We read a leg drive's output angle at its far end, by the circuit board. You're designing what carries that angle there, through the middle of the gears. 120 a year.

Distances run from the inner floor of the output flange:
- the flange has a 3.02 bore from 0 to 5, open at both ends, which holds the piece;
- the sun gear spins round the piece at up to 2,400 rpm, with a 3.5 bore that ends at 34.0;
- a magnet, 6 across, 2 thick, bore 1.54, must sit with its near face at 34.5. A chip reads it from the end, so this distance matters;
- nothing may stand beyond 36.5.

The only load is the magnet's own weight. The piece mustn't weaken the magnet's field.

There is no load to speak of, so straightness and length decide. Ground 3 mm rod in stainless 304 comes straight and to size. It fits the flange's bore with 0.02 of play for the glue, and leaves the sun gear 0.25 all round. Annealed 304 is practically non-magnetic; cold drawing makes it slightly magnetic, so the rod is ordered annealed and then ground.

Only the tip is turned: 1.5 across and 2 long, as the magnet's small bore asks. The step it leaves, at 34.5, is the useful feature. The magnet is pushed against it, so the gap to the chip comes from one turned length, provided that the piece's foot lies at 0. The flange's bore is open there and doesn't stop it, so while the glue sets, the foot stands on a flat plug that is held against the flange's floor. The step also holds the magnet 0.5 clear of the spinning gear.

The tip ends flush with the magnet, at 36.5, and has a 0.2 chamfer to start it in the bore. Tumbling takes off the burrs.

CAD program (build123d, mm):

```python
"""Ankle spindle. Its tip centres the magnet, and its shoulder sets the gap to the chip."""

import math
from dataclasses import dataclass
from typing import NamedTuple
from build123d import *

def sin(degrees):
    return math.sin(math.radians(degrees))


def cos(degrees):
    return math.cos(math.radians(degrees))


def polar(radius, degrees):
    return radius * cos(degrees), radius * sin(degrees)


PLAY = 0.04  # comes off the diameter of a pilot or journal
SLIP = 0.02  # play of a bearing's outer ring, a gear's pilot and a dowel's free end
NIP = 0.15  # gap under the clamp of a crossed roller's outer ring, which may be 0.12 under its width


class Bolts(NamedTuple):
    """A bolt circle."""
    thread: float
    pcd: float
    count: int
    start: float = 0

    @property
    def angles(self):
        return [self.start + 360 * k / self.count for k in range(self.count)]

    @property
    def spots(self):
        return [polar(self.pcd / 2, a) for a in self.angles]

    def between(self, d, count):
        """Dowels on the same circle, half way between the screws."""
        return Bolts(d, self.pcd, count, self.start + 180 / self.count)


class Slots(NamedTuple):
    """Radial slots with round ends."""
    width: float
    inner: float  # radii of the ends' centres
    outer: float
    angles: list


class Bearing(NamedTuple):
    bore: float
    od: float
    width: float
    grams: float

    @property
    def size(self):
        return f"{self.bore}x{self.od}x{self.width}"


class Motor(NamedTuple):
    od: float
    stack: float
    length: float  # over the end windings
    gap: float  # the stator's bore
    bore: float  # the rotor's bore
    rim: float
    rated: float
    peak: float
    rpm: float
    grams: tuple  # stator, rotor


class Driver(NamedTuple):
    name: str
    od: float
    bore: float
    thickness: float
    room: float  # for the parts on top
    bolts: Bolts
    inlet: tuple  # the bus comes in here, over the board's top
    outlet: tuple  # and goes on from here
    leads: list  # where the motor's leads come up
    lead_hole: float


PHASE_PADS = Bolts(0, 71, 5, 108)  # on a leg driver: the first three of the places between its screws
PHASE_WAY = 6.4
LEG_DRIVER = Driver("Leg driver", 80, 0, 1.6, 3.1, Bolts(2.5, 72, 5), (24, 22, 4.2), (24, -22, 4.2), PHASE_PADS.spots[:3], 6.5)
THERMISTOR = (20, 29)  # where its lead comes up to a leg driver


@dataclass(eq=False)
class Planet:
    """A leg module: a two-stage planetary set, which a gear maker builds to order, lies inside the rotor. Its output face is z = 0."""
    name: str
    od: float
    mount_z: float
    bearing: Bearing
    motor: Motor
    ratio: int
    gear_grams: tuple  # ring, carrier, sun
    ring_bolts: Bolts
    carrier_bolts: Bolts
    mount: Bolts
    output: Bolts
    dowel: Bolts
    retainer_screws: int
    capped: bool = False  # a large bearing lies in a cap, which the mounting screws draw onto it
    driver: Driver = LEG_DRIVER
    rotor_bearing: Bearing = Bearing(12, 18, 4, 3)
    dowel_length: float = 12
    lead: float = 3  # diameter of a phase lead, 2.5 mm2

    def __post_init__(self):
        self.flange = self.bearing.bore + 6
        self.pocket = self.carrier_bolts.pcd + 2 * self.carrier_bolts.thread + 1  # pilots the next link
        self.pilot = self.bearing.od + (5 if self.capped else 14)
        self.gear_od = self.motor.bore - 6
        self.sun = round((self.gear_od - 7) / (math.sqrt(self.ratio) - 1))  # two equal stages
        self.race = self.bearing.od + SLIP
        self.bearing_z = RETAINER_Z + (4 if self.capped else 2)
        self.bearing_end = self.bearing_z + self.bearing.width
        self.face_z = self.bearing_end - 2 if self.capped else self.bearing_z + NIP  # the housing's front
        self.flange_end = self.bearing_end + (2.5 if self.capped else 1.5)
        self.floor_z = self.flange_end - 5
        self.web_end = self.flange_end + 3
        self.coil_z = self.web_end + 1
        self.stack_z = self.coil_z + (self.motor.length - self.motor.stack) / 2
        self.rotor_end = self.stack_z + self.motor.stack + 2
        self.wall_z = self.rotor_end + 1.5 + self.rotor_bearing.width
        self.board_z = self.wall_z + END_PLATE + THERMAL_PAD
        self.screws = self.output.spots
        self.ring_dowels = self.ring_bolts.between(4, 2)
        self.carrier_dowels = self.carrier_bolts.between(self.carrier_bolts.thread, 2)
        # The ring gear has a pilot, and the carrier's first dowel a reamed hole; the other dowels only take torque, on the flanks of slots.
        ring, pins = self.ring_dowels, self.carrier_dowels
        self.ring_slots = Slots(ring.thread + PLAY, ring.pcd / 2 - DOWEL_SLOT, ring.pcd / 2 + DOWEL_SLOT, ring.angles)
        self.carrier_slot = Slots(pins.thread + PLAY, pins.pcd / 2 - DOWEL_SLOT, pins.pcd / 2 + DOWEL_SLOT, pins.angles[1:])
        self.slotted = self.motor.gap > PHASE_PADS.pcd  # then the driver's pads lie over the rotor, and the leads come out further off
        self.lead_slots = (Slots(PHASE_WAY, self.driver.od / 2 + 3.5, self.motor.od / 2 - self.motor.rim - 2, PHASE_PADS.angles[:3]),
                           Slots(3.2, math.hypot(*THERMISTOR), self.motor.gap / 2 + 6, [math.degrees(math.atan2(*THERMISTOR[::-1]))]))
        self.retainer_z = self.mount_z if self.capped else RETAINER_Z  # where its screws bear
        self.retainer_bolts = Bolts(2.5, self.mount.pcd if self.capped else self.bearing.od + 7, self.retainer_screws, 15)
        self.end_bolts = Bolts(2.5, (self.od + self.motor.od) / 2, 4, 10)
        self.rated = 0.95 * self.motor.rated * self.ratio
        self.peak = 0.95 * self.motor.peak * self.ratio


SPINDLE_MAGNET = -3.8
SPINDLE = 3  # brings a leg module's output angle back through the sun
SPINDLE_TIP = 1.5  # in its magnet, whose bore is small to keep the field on the axis strong
DOWEL_SLOT = 0.5  # room each way along a dowel's slot
RETAINER_Z = 0.5
END_PLATE = 2.8
THERMAL_PAD = 0.5
MOTOR_85 = Motor(85, 13, 24, 63, 51, 2.2, 1.4, 3.9, 2400, (334, 120))
ANKLE = Planet("Ankle", 96, 10, Bearing(50, 66, 8, 80), MOTOR_85, 14, (130, 130, 20),
               Bolts(3, 54, 6), Bolts(3, 21, 6, 30), Bolts(3, 89, 6, 30), Bolts(4, 35, 6), Bolts(4, 35, 1, 90), 6)


def turned(*corners):
    """Revolves a section of (diameter, z) or (diameter, z, chamfer) about Z."""
    points = [Vector(c[0] / 2, 0, c[1]) for c in corners]
    section = []
    for k, (c, p) in enumerate(zip(corners, points)):
        section += [p + (q - p).normalized() * c[2] for q in (points[k - 1], points[(k + 1) % len(points)])] if len(c) > 2 else [p]
    revolve(Face(Wire.make_polygon(section)), Axis.Z)


m = ANKLE

shoulder = m.board_z + SPINDLE_MAGNET - m.floor_z
with BuildPart() as spindle:
    turned((0, 0), (SPINDLE, 0), (SPINDLE, shoulder), (SPINDLE_TIP, shoulder), (SPINDLE_TIP, shoulder + 2, 0.2), (0, shoulder + 2))

result = spindle.part
```
